- Job: joins two stages of a hand-extended telescopic pole. It stays on the end of the outer tube and grips the inner tube at any extension.
- Datum: the outer tube's front end.
- Outer tube: carbon, 39 mm outside, 35 mm bore, with a 4.1 mm hole on each side, 23 mm behind the datum.
- Inner tube: carbon, 33 mm h8, sliding through. A stop ring on it, 34.7 mm outside, must be caught at the datum.
- A clamping band, 37.04 mm bore and 16 mm wide, supplies the squeeze. Its front face is 30 mm ahead of the datum.
- Loads: about 1.3 kN sideways from the inner tube at full reach, and 27 N m of roll.
- Outdoors, in rain and grit.
- 600 a year.

The collar has to be rigid on one tube and flexible on the other, so I make it in two zones. The rear is a 48 mm sleeve with a 39.1 mm socket, 32 mm deep, for an epoxy bond. Roll of 27 N m puts 0.35 MPa on that bond. Two M4 cross holes meet the tube's holes, so screws can clock the collar while the epoxy cures.

The front is a nose with a wall of about 2 mm, bored 33.06 mm. Two crossed slits, 3.2 mm wide and 26 mm long, divide it into four fingers that the band can close. They stop 4 mm short of the socket, which leaves an uncut ring.

The step between socket and nose bore covers part of the tube's mouth and catches the stop ring.

I turn it from 6061-T6, with both bores in one chucking so that the tubes line up.

The model, in FreeCAD:

```python
"""Middle collar. z = 0 is its rear end, and z runs forward; the outer tube's front end, the brief's datum, is at z = 32."""

import FreeCAD as App
import Part
from FreeCAD import Vector

GLUE = 0.1
LEAD = 0.5
MAIN, MID, TIP = (45, 41), (39, 35), (33, 29)  # carbon tubes outside and inside
COLLAR_L, COLLAR_SOCKET, COLLAR_WALL, NOSE_WALL, NOSE_FROM, NOSE_SLIT = 62, 32, 4.5, 2, 36, 3.2
COLLAR_SCREW = 9
NECK_SPIGOT = 28.8
Y = Vector(0, 1, 0)
Z = Vector(0, 0, 1)


def section(*corners):
    """The half section of a turned piece about Z: (radius, z), or (radius, z, chamfer)."""
    points, out = [Vector(c[0], 0, c[1]) for c in corners], []
    for k, (c, p) in enumerate(zip(corners, points)):
        if len(c) > 2:
            for q in (points[k - 1], points[(k + 1) % len(points)]):
                out.append(p + (q - p).normalize() * c[2])
        else:
            out.append(p)
    return Part.Face(Part.makePolygon(out + [out[0]]))


COLLARS = [(MAIN[0], MID[0]), (MID[0], TIP[0]), (TIP[0], NECK_SPIGOT)]  # what each sits on, and what it grips


def collar(on, grips):
    """Its socket is bonded to its own tube. Its nose is slit into four fingers, which a band draws onto the next."""
    sleeve, nose = on / 2 + COLLAR_WALL, grips / 2 + NOSE_WALL
    profile = section(((on + GLUE) / 2, 0, LEAD), (sleeve, 0, LEAD), (sleeve, NOSE_FROM, 2), (nose, NOSE_FROM), (nose, COLLAR_L, 0.3),
                      ((grips + 0.06) / 2, COLLAR_L, 0.3), ((grips + 0.06) / 2, COLLAR_SOCKET), ((on + GLUE) / 2, COLLAR_SOCKET))
    body = profile.revolve(Vector(0, 0, 0), Z, 360)
    body = body.cut(Part.makeBox(2 * on, NOSE_SLIT, COLLAR_L, Vector(-on, -NOSE_SLIT / 2, NOSE_FROM)))
    body = body.cut(Part.makeBox(NOSE_SLIT, 2 * on, COLLAR_L, Vector(-NOSE_SLIT / 2, -on, NOSE_FROM)))
    body = body.cut(Part.makeCylinder(4 / 2, 2 * on, Vector(0, -on, COLLAR_SCREW), Y))
    return body.removeSplitter()


result = collar(*COLLARS[1])
Part.show(result)
```
